Design the guard that stands outside each rotor of a toy quadcopter. Datum: rotor axis at the body's seam, x outward along the arm, z toward the belly, so the propeller is at negative z.

- Propeller: radius 66.5 mm, turning between z = -25 and -33.
- Seat on the body: a step with its wall at radius 11.9 and its face at z = -4.2, over 48.5 degrees to each side, open outward. Two windows in the wall, 3.2 mm wide at y = ±6.8, span z = -5.45 to -2.2.
- A 1.4 x 8 mm screw comes from the belly at radius 13.9, -20 degrees, its head seated at z = 1.2. The face has a 3.1 mm notch there, up to z = -2.6.
- Upside down, the craft rests on its guards with the propellers at least 5 mm off the floor.
- The 135 g craft may fall 1 m onto one guard.
- It must be light, and an owner can replace it.
- 240,000 a year.

A guard that takes falls should bend and come back, so it is polypropylene, injection moulded in one piece.

The bow is a 2.8 mm round bar at radius 74.7 over 99 degrees, 6.8 mm outside the blade tips. A full ring would weigh more and protect the side that faces the craft. The bow lies at z = -36.6 and its tips bend 2.2 mm further, which leaves the propellers 7 mm off the floor. The spokes give about 0.7 mm under the craft's weight, which leaves about 6 mm. With the bow 1 mm higher and spokes tapering from 2.8 to 2 mm, the weight would take about 3 mm of 6, and the 5 mm would be missed by about 2 mm.

Three spokes, tapering from 4 to 3 mm, run out level and then curve round the blades. A brace at radius 47.5 ties them together. At full throttle the rotors lift 1.8 N and the craft weighs 1.3 N, so it can lean on a wall with √(1.8² - 1.3²) = 1.2 N. I expect about 1 N on the bow to push a spoke tapering from 2.8 to 2 mm into the blade, and such a guard would fail at its job. These spokes are over four times as stiff and take nearly 4 N, for about 1 g more per guard. A child's finger or a hard knock still pushes them into the blade, so the instructions must warn to keep hands away until the propellers stand still.

The yoke, 2.5 x 4 mm, fits the step. Two toes reach through the windows and take the prying, so the screw mainly keeps the yoke in place. Before they yield in a hard fall, spokes this thick can load the yoke about three times as hard as the thinner ones, so the first mouldings must be dropped 1 m onto one guard to prove its hold.

CAD program (CadQuery, mm):

```python
"""Guard."""

import math
import cadquery as cq

DRAFT = 0.6
SLOPE = math.tan(math.radians(DRAFT))
GUARD_SCREW_L = 8
PILOT = 1.1
BOSS = 2.9
TIP_ROOM = 0.6  # pilot hole beyond a screw's tip
WEB = 1.2
GUARD_SCREW_R, GUARD_SCREW_ANGLE, GUARD_SCREW_SEAT = 13.9, -20, WEB
GUARD_R, GUARD_D, GUARD_Z, GUARD_SPAN, GUARD_BEND, GUARD_DROP = 74.7, 2.8, -36.6, 49.5, 41, 2.2
SPOKE_ANGLES, SPOKE_ROOT_D, SPOKE_END_D = (-37, 0, 37), 4, 3  # stiff enough to keep off the blades when the craft leans on a wall
BRACE_R, BRACE_Z, BRACE_D = 47.5, -8.4, 2.1
SPOKE_PATH = [(13, -6.6), (25, -7), (36, -7.6), (BRACE_R, BRACE_Z), (55, -9.7), (62.3, -12.7), (67.6, -17.6), (71.7, -25.5), (GUARD_R - GUARD_D / 2, GUARD_Z)]
YOKE_IN = 12
YOKE_OUT = 14.5
YOKE_TOP = -4.2
YOKE_BOTTOM = -8.2
YOKE_SPAN = 48
YOKE_BOSS = -2.6
TOE_Y, TOE_W, TOE_T, TOE_IN = 6.8, 2.8, 1.2, 10.3  # two toes hook into the pod and keep the bow from prying at the screw


def polar(r, angle):
    return (r * math.cos(math.radians(angle)), r * math.sin(math.radians(angle)))


def turned(body, angle):
    return body.rotate((0, 0, 0), (0, 0, 1), angle)


def pin(at, d, z0, z1):
    return cq.Workplane("XY", origin=(*at, z0)).circle(d / 2).extrude(z1 - z0)


def sector(r0, r1, z0, z1, span):
    """Part of a ring about the z axis, span degrees to each side of +x."""
    ring = (
        cq.Workplane("XZ")
        .moveTo((r0 + r1) / 2, (z0 + z1) / 2)
        .rect(r1 - r0, z1 - z0)
        .revolve(2 * span, (0, 0), (0, 1))
    )
    return turned(ring, -span)


def make_toes():
    """The guard's two toes."""
    bars = (
        cq.Workplane("XY", origin=(0, 0, YOKE_TOP))
        .pushPoints([(0, -TOE_Y), (0, TOE_Y)])
        .box(YOKE_OUT, TOE_W, 4 * TOE_T, centered=(False, True, True))
    )
    return sector(TOE_IN, YOKE_IN + 0.5, YOKE_TOP - TOE_T, YOKE_TOP, 60).intersect(bars)


def make_spoke():
    path = cq.Workplane("XZ").spline(SPOKE_PATH).val()
    sections = []
    for k in range(13):
        heading = path.tangentAt(k / 12)
        plane = cq.Plane(path.positionAt(k / 12), cq.Vector(0, 1, 0).cross(heading), heading)
        d = SPOKE_ROOT_D + (SPOKE_END_D - SPOKE_ROOT_D) * k / 12
        sections.append(cq.Workplane(plane).circle(d / 2).val())
    return cq.Workplane(obj=cq.Solid.makeLoft(sections))


def make_brace():
    plane = cq.Plane((BRACE_R, 0, BRACE_Z), (0, 0, 1), (0, -1, 0))
    brace = (
        cq.Workplane(plane)
        .circle(BRACE_D / 2)
        .revolve(SPOKE_ANGLES[-1] - SPOKE_ANGLES[0], (0, BRACE_R), (1, BRACE_R))
    )
    return turned(brace, SPOKE_ANGLES[0])


def make_bow():
    """The outer arc: its tips bend away from the body."""
    arc = cq.Edge.makeThreePointArc(
        *(cq.Vector(*polar(GUARD_R, angle), GUARD_Z) for angle in (-GUARD_BEND, 0, GUARD_BEND))
    )
    tip = cq.Vector(*polar(GUARD_R, GUARD_SPAN), GUARD_Z - GUARD_DROP)
    last = cq.Edge.makeTangentArc(arc.endPoint(), arc.tangentAt(1), tip)
    middle = last.positionAt(0.5)
    first = cq.Edge.makeThreePointArc(
        cq.Vector(tip.x, -tip.y, tip.z), cq.Vector(middle.x, -middle.y, middle.z), arc.startPoint()
    )
    path = cq.Wire.assembleEdges([first, arc, last])
    heading = first.tangentAt(0)
    plane = cq.Plane(first.startPoint(), heading.cross(cq.Vector(0, 0, 1)).cross(-heading), heading)
    return (
        cq.Workplane(plane)
        .circle(GUARD_D / 2)
        .sweep(path, transition="transformed")
        .faces("%PLANE")
        .edges()
        .fillet(0.4 * GUARD_D)
    )


def make_guard():
    screw = polar(GUARD_SCREW_R, GUARD_SCREW_ANGLE)
    boss_h = YOKE_BOSS - YOKE_TOP
    boss = (
        cq.Workplane("XY", origin=(*screw, YOKE_TOP))
        .circle((BOSS - 0.05) / 2 + boss_h * SLOPE)
        .extrude(boss_h, taper=DRAFT)
    )
    guard = (
        sector(YOKE_IN, YOKE_OUT, YOKE_BOTTOM, YOKE_TOP, YOKE_SPAN)
        .union(pin(screw, BOSS, YOKE_BOTTOM, YOKE_TOP))
        .union(boss)
        .union(make_toes())
    )
    spoke = make_spoke()
    for angle in SPOKE_ANGLES:
        guard = guard.union(turned(spoke, angle))
    return (
        guard.union(make_brace())
        .union(make_bow())
        .cut(pin(screw, PILOT, GUARD_SCREW_SEAT - GUARD_SCREW_L - TIP_ROOM, YOKE_BOSS))
    )


result = make_guard()
```
